Inside a robot's wrist, this gear takes 96 N m from a hardened ring gear and turns the tool flange through a right-angle bevel pair. Distances run along its axis from the point where both axes cross: the mate has 30 straight stub teeth of module 3 and needs 32 here, two taper roller bearings of 25 × 42 × 12 mm have their outward backs at 55 and 84 mm with a spacer between, a 0.5 mm shim lies outside each, and the ring gear bears on the outer shim at 84.5 mm. The ring must run true to 0.01 mm and the bearings must be clamped by its fixing; the gears run in grease, the room round the teeth is 103 mm across, and yearly need is 1,500.

At the teeth's mean radius of 44.7 mm, 96 N m is 2.1 kN. Over a 9 mm face that bends a tooth to about 230 MPa, so I use 16MnCr5 with case-hardened teeth. Straight teeth can be cut on a mill from a turned blank. They are cut with 0.12 mm of backlash, which the shims then reduce.

Gear and journal are one piece. The 25 mm journal is ground, with its shoulder at 54.5 mm. It ends at 84 mm, 0.5 mm short of the ring, so the screws clamp the bearings instead of closing on the journal's end.

Inside 25 mm there is room for four M4 screws on a 15 mm circle. They press the ring onto the outer shim, about 14 mm from the axis, and at 5.3 kN each and 0.15 friction hold only 45 N m. Four 4 mm dowels on a 17 mm circle therefore carry the torque, 2.8 kN each. Their holes are jig-ground after hardening, from the ground seats, so that all four share the load.

CAD program (build123d, mm):

```python
"""Idler gear."""

from math import acos, asin, atan2, cos, degrees, hypot, pi, radians, sin, tan
from typing import NamedTuple
from build123d import *

STOCK = 2.5  # on machined faces of castings
SHIM_GAP = 0.5  # stays open between journal and ring, so that the screws clamp the bearings; the shim may be picked 0.3 thinner
BREAK = 0.5  # chamfer of turned edges and seat mouths
SEAL_LEAD = (4.5, 4)  # DIN 3760: the cone that leads a lip onto its hardened, plunge-ground land starts so far under size, and is so long
BEVEL_BACKLASH = 0.12  # as cut; the shims then close the hardened pair to 0.03 at its tightest place
DRILL_POINT = 140
PITCH = {3: 0.5, 4: 0.7, 5: 0.8, 6: 1, 8: 1.25, 10: 1.5, 12: 1.75, 16: 2, 20: 2.5}
WAYS = {"+X": Vector(1, 0, 0), "-X": Vector(-1, 0, 0), "+Y": Vector(0, 1, 0), "-Y": Vector(0, -1, 0), "+Z": Vector(0, 0, 1), "-Z": Vector(0, 0, -1)}


def facing(way, at=(0, 0, 0)):
    """The plane through a point that looks along one of the six ways."""
    return Plane(at, x_dir=(0, 1, 0) if way[1] == "X" else (1, 0, 0), z_dir=WAYS[way])


def polar(r, angle):
    return r * cos(radians(angle)), r * sin(radians(angle))


def spaced(count, first=0):
    return [first + k * 360 / count for k in range(count)]


def ring(axis, centre, circle, angles):
    """The points of a bolt circle about X, Y or Z."""
    plane = facing({"X": "+X", "Y": "-Y", "Z": "+Z"}[axis], centre)
    return [tuple(plane.from_local_coords(polar(circle / 2, a))) for a in angles]


class Hole(NamedTuple):
    way: str
    points: list  # mouths
    d: float
    depth: float
    kind: str = "drill"  # or "tap", "ream", "flat" (a flat bottom) or "hone" (H7, with a flat bottom, too deep for a boring head)
    above: float = 0  # metal that may stand over the mouth


class Seat(NamedTuple):
    way: str
    at: tuple  # middle of the floor
    d: float
    height: float
    cored: float = 0  # diameter that is open already
    fit: bool = False  # H7, with a chamfer at the mouth
    mouth: float = BREAK


class Mouth(NamedTuple):
    """The lead-in of a bore that is finished from its other end."""

    way: str
    at: tuple
    d: float
    mouth: float = BREAK


class Pockets(NamedTuple):
    """Like pockets round z."""

    way: str
    at: tuple  # middle of the floor, at angle 0
    size: tuple
    height: float
    corner: float
    angles: list


class Slot(NamedTuple):
    """With round ends, and H9 across its flanks."""

    way: str
    at: tuple  # middle of the floor
    size: tuple
    height: float
    turn: float


class Flat(NamedTuple):
    way: str
    at: tuple  # middle of the face
    size: tuple
    height: float = STOCK


class Undercut(NamedTuple):
    """The rim or far face of a flange, which a disc cutter reaches from the side."""

    way: str
    at: tuple  # middle of the face
    d: float  # where the cut ends
    rim: float
    width: float = 4


def outline(points, radius=0, plane=Plane.XY):
    with BuildSketch(plane) as sketch:
        with BuildLine():
            Polyline(*points, close=True)
        make_face()
        if radius:
            fillet(sketch.vertices(), radius)
    return sketch.sketch


def removed(cut):
    """The room that a feature takes, about z."""
    with BuildPart() as room:
        if isinstance(cut, Flat):
            with BuildSketch():
                RectangleRounded(*cut.size, 10.5)
            extrude(amount=cut.height + 0.5)
        elif isinstance(cut, Undercut):
            spin(stepped([(cut.rim + 2, 0)], [(cut.d, 0)], -cut.width, 0))
        elif isinstance(cut, Pockets):
            with BuildSketch():
                RectangleRounded(*cut.size, cut.corner)
            extrude(amount=cut.height)
        elif isinstance(cut, Slot):
            with BuildSketch():
                SlotOverall(*cut.size, rotation=cut.turn)
            extrude(amount=cut.height)
        elif isinstance(cut, Mouth):
            spin([(0, -2 * cut.mouth), (cut.d / 2 - cut.mouth, -2 * cut.mouth), (cut.d / 2 + cut.mouth, 0), (0, 0)])
        elif isinstance(cut, Seat):
            r, h = cut.d / 2, cut.height
            spin([(0, 0), (r, 0), *([(r, h - cut.mouth), (r + cut.mouth, h)] if cut.fit and cut.mouth else [(r, h)]), (0, h)])
        else:
            r, deep = cut.d / 2, cut.depth
            wall = [(0, cut.above), (r, cut.above), (r, -deep)]
            if cut.kind in ("tap", "ream"):
                r, deep = pilot(cut)[0] / 2, pilot(cut)[1]
                wall += [(r, -cut.depth), (r, -deep)]
            spin([*wall, (0, -deep - (0 if cut.kind in ("flat", "hone") else r / tan(radians(DRILL_POINT / 2))))])
    return room.part


def pilot(hole):
    """Diameter and depth that are drilled before a tap or reamer."""
    return (round(hole.d - PITCH[hole.d], 2), hole.depth + 2 * PITCH[hole.d]) if hole.kind == "tap" else (hole.d - 0.2, hole.depth + 1)


def machine(cuts):
    """Takes the features off the part in hand."""
    rooms = []
    for cut in cuts:
        room = removed(cut)
        if isinstance(cut, Pockets):
            rooms += [Rot(0, 0, a) * (facing(cut.way, cut.at) * room) for a in cut.angles]
        else:
            rooms += [facing(cut.way, p) * room for p in (cut.points if isinstance(cut, Hole) else [cut.at])]
    if rooms:
        add(rooms, mode=Mode.SUBTRACT)


def spin(profile, mode=Mode.ADD, way="+Z", at=(0, 0, 0)):
    """Revolves (radius, height) points."""
    plane = facing(way, at)
    revolve(outline(profile, plane=Plane(at, x_dir=plane.x_dir, z_dir=-plane.y_dir)), Axis(at, WAYS[way]), mode=mode)


def stepped(outside, inside=(), start=0, edge=BREAK, sealed=()):
    """The half section of a turned piece from (diameter, up to) steps, with every outer corner chamfered.
    At the heights in "sealed", the outside has a lip seal's cone instead."""

    def stairs(steps):
        heights = [start, *[z for _, z in steps]]
        return [(d / 2, z) for (d, top), low in zip(steps, heights) for z in (low, top)]

    corners = [Vector(p) for p in stairs(outside) + stairs(inside or [(0, outside[-1][1])])[::-1]]
    profile = []
    for k, (a, b, c) in enumerate(zip([corners[-1], *corners], corners, [*corners[1:], corners[0]])):
        if edge and b.X and (b - a).cross(c - b).Z > 0 and min((b - a).length, (c - b).length) > 2 * edge:
            across, along = (SEAL_LEAD[0] / 2, SEAL_LEAD[1]) if b.Y in sealed and k < 2 * len(outside) else (edge, edge)
            profile += [b + (way.X * across, way.Y * along) for way in ((a - b).normalized(), (c - b).normalized())]
        else:
            profile.append(b)
    return [(round(p.X, 3), round(p.Y, 3)) for p in profile]


CORNERS = spaced(4, 45)


def dowel_holes(way, z, pattern, play=0):
    return Hole(way, ring("Z", (0, 0, z), *pattern), RING_DOWEL[0] + play, RING_DOWEL[1] / 2 + 0.5, "ream")


RING_DOWEL = (4, 14)
IDLER_SHIM = (25, 35, 0.5)
HEAD_Y = -55
HUB_5_LENGTH = 29.5
RING_6_BOLTS = (15, spaced(4))


class Bevel(NamedTuple):
    """A straight bevel gear with stub teeth; its apex lies at the origin. Lapped spiral teeth need a gear generator and a lapping machine"""

    teeth: int
    mate: int
    module: int = 3
    face: int = 9
    addendum: float = 2.5
    dedendum: float = 3.1

    @property
    def reach(self):
        return self.module * hypot(self.teeth, self.mate) / 2

    def point(self, height, across=0, share=1):
        """On the back cone, so far above the pitch cone; share scales it toward the apex."""
        cone = atan2(self.teeth, self.mate)
        return Vector(self.reach * sin(cone) + height * cos(cone), across, self.reach * cos(cone) - height * sin(cone)) * share

    def flank(self):
        """(height, half width) of a gap, from its root up: a spherical involute of 20 degrees."""
        cone = atan2(self.teeth, self.mate)
        base = asin(sin(cone) * cos(radians(20)))

        def unwound(slope):
            return acos(cos(slope) / cos(base)) / sin(base) - acos(tan(base) / tan(slope))

        points = []
        for height in (-self.dedendum, -2.5, -2, -1.5, -1, 0, 1, 2, self.addendum + 0.5):
            slope = cone + atan2(height, self.reach)
            half = (pi + BEVEL_BACKLASH / self.module) / 2 / self.teeth + unwound(slope) - unwound(cone)
            ray = Vector(sin(slope) * cos(half), sin(slope) * sin(half), cos(slope)).rotate(Axis.Y, -degrees(cone))
            points.append((self.reach * ray.X / ray.Z, self.reach * ray.Y / ray.Z))
        return points

    def rim(self):
        """Toe, heel and foot of the back cone, as (radius, height)."""
        corners = self.point(self.addendum, share=1 - self.face / self.reach), self.point(self.addendum), self.point(-6.5)
        return [(round(p.X, 2), round(p.Z, 2)) for p in corners]


IDLER_BEVEL = Bevel(32, 30)
IDLER_RIM = IDLER_BEVEL.rim()
IDLER_END = HUB_5_LENGTH - HEAD_Y
IDLER_SEAT = -HEAD_Y - IDLER_SHIM[2]
IDLER_TIP = IDLER_END - SHIM_GAP
IDLER_GEAR = [(0, IDLER_RIM[0][1]), *IDLER_RIM, (16, IDLER_RIM[2][1]), (16, IDLER_SEAT), (12.5, IDLER_SEAT), (12.5, IDLER_TIP - BREAK), (12, IDLER_TIP), (0, IDLER_TIP)]
RING_6_DOWELS = (17, CORNERS)
IDLER_GEAR_CUTS = [Hole("+Z", ring("Z", (0, 0, IDLER_TIP), *RING_6_BOLTS), 4, 8.5, "tap"), dowel_holes("+Z", IDLER_TIP, RING_6_DOWELS)]
profile = IDLER_GEAR
bevel = IDLER_BEVEL
cuts = IDLER_GEAR_CUTS

def section(share):
    left, right = ([bevel.point(h, side * w, share) for h, w in bevel.flank()] for side in (1, -1))
    return Wire([Edge.make_spline(left), Edge.make_line(left[-1], right[-1]), Edge.make_spline(right[::-1]), Edge.make_line(right[0], left[0])])

gap = Solid.make_loft([section(0.76), section(1.02)], ruled=True)
with BuildPart() as gear:
    spin(profile)
    with PolarLocations(0, bevel.teeth, 180 / bevel.teeth):
        add(gap, mode=Mode.SUBTRACT)
    machine(cuts)

result = gear.part
```
